Four of these hold down the lid of an outdoor fibre box, 80,000 a year, and a technician on a mast turns them with a cross screwdriver to 1.2 Nm at most. Distances run from the seat under the head: the lid has a well 13.2 mm across and 9.5 mm deep above the seat and a 10 mm hole below it, in which a ridge of 0.9 turn, 1.5 mm pitch and 8.3 mm inside diameter, stands 2 to 4.5 mm down; the screw must pass this ridge by turning and then hang from it when undone. The box's M10 x 1.5 thread, tapped in ABS, runs from 17.5 to 32.5 mm. Rain, sun and -20 to +70 °C apply, and the mould may have one slide but cannot unscrew.

Nothing here may rust, and the mating thread is soft ABS, so the screw is injection-moulded PA6 with a coarse M10 x 1.5 thread.

A plain neck, 7.6 mm across and 19 mm long, slides inside the 8.3 mm ridge. The 11 mm of thread beyond it is 9.7 mm over the crests, so it threads through the ridge and afterwards hangs on it. It also runs freely in the tapped hole. The rounded tip leaves 8 mm of full thread.

Two flats 7.8 mm apart cut just below the 8 mm root. The mould parts there, so it opens without unscrewing and leaves no flash on the crests.

The 12.8 mm head fills the well. One slide forms the cross and a tapered hollow 35 mm deep, which keeps the thick head and shank from sinking. At 1.2 Nm the pull is about 1.2 / (0.2 x 0.010) = 600 N, or 17 MPa in the hollow neck.

CAD program (CadQuery, mm):

```python
"""Lid screw. z = 0 is the face under the head; the shank points to +z."""

from math import radians, tan
import cadquery as cq

EDGE_R = 0.8
PIN_DRAFT = 0.6
SCREW_D = 10
SCREW_PITCH = 1.5
SCREW_CREST, SCREW_ROOT, SCREW_FLATS = 9.7, 8, 7.8  # moulded under size, to run freely in the tapped columns
NECK_D, NECK_L, THREAD_L, THREAD_LAND, TIP_R = 7.6, 19, 11, 0.3, 3  # a short grip in ABS: tighten to 1.2 N m at most
HEAD_D, HEAD_H, CROSS_L, CROSS_W, CROSS_DEPTH = 12.8, 9.5, 9, 1.8, 6
HOLLOW_D, HOLLOW_DEPTH = 3.6, 35


def thread_turn(root, crest, half_land, turns=1):
    """A 60 degree thread groove or ridge between two radii, from the +x side at z = 0."""
    half_wide = half_land + (crest - root) * tan(radians(30))
    path = cq.Wire.makeHelix(SCREW_PITCH, turns * SCREW_PITCH, root)
    return (
        cq.Workplane("XZ")
        .polyline([(root, -half_land), (crest, -half_wide), (crest, half_wide), (root, half_land)])
        .close()
        .sweep(cq.Workplane(obj=path), isFrenet=True)
    )


def screw_recess():
    """The cross for the driver and the hollow under it."""
    slot = (
        cq.Workplane("XY", origin=(0, 0, -HEAD_H))
        .rect(CROSS_L, CROSS_W)
        .workplane(offset=CROSS_DEPTH)
        .rect(CROSS_L / 2, CROSS_W - 0.3)
        .loft()
    )
    hollow = (
        cq.Workplane("XY", origin=(0, 0, -HEAD_H))
        .circle(HOLLOW_D / 2)
        .extrude(HOLLOW_DEPTH, taper=PIN_DRAFT)
    )
    return slot.union(slot.rotate((0, 0, 0), (0, 0, 1), 90)).union(hollow)


groove = thread_turn(SCREW_ROOT / 2, SCREW_CREST / 2 + 0.05, THREAD_LAND / 2)
screw = (
    cq.Workplane("XY", origin=(0, 0, NECK_L))
    .circle(SCREW_CREST / 2)
    .extrude(THREAD_L)
    .faces(">Z")
    .edges()
    .fillet(TIP_R)
)
for i in range(-1, int(THREAD_L / SCREW_PITCH)):
    screw = screw.cut(groove.translate((0, 0, NECK_L + i * SCREW_PITCH)))

# flats at the mould's parting
screw = screw.intersect(
    cq.Workplane("XY").box(SCREW_FLATS, 2 * SCREW_D, NECK_L + THREAD_L, centered=(True, True, False))
)

neck = cq.Workplane("XY").circle(NECK_D / 2).extrude(NECK_L)
head = (
    cq.Workplane("XY")
    .circle(HEAD_D / 2)
    .extrude(-HEAD_H)
    .faces("<Z")
    .edges()
    .fillet(EDGE_R / 2)
)

result = screw.union(neck).union(head).cut(screw_recess())
```
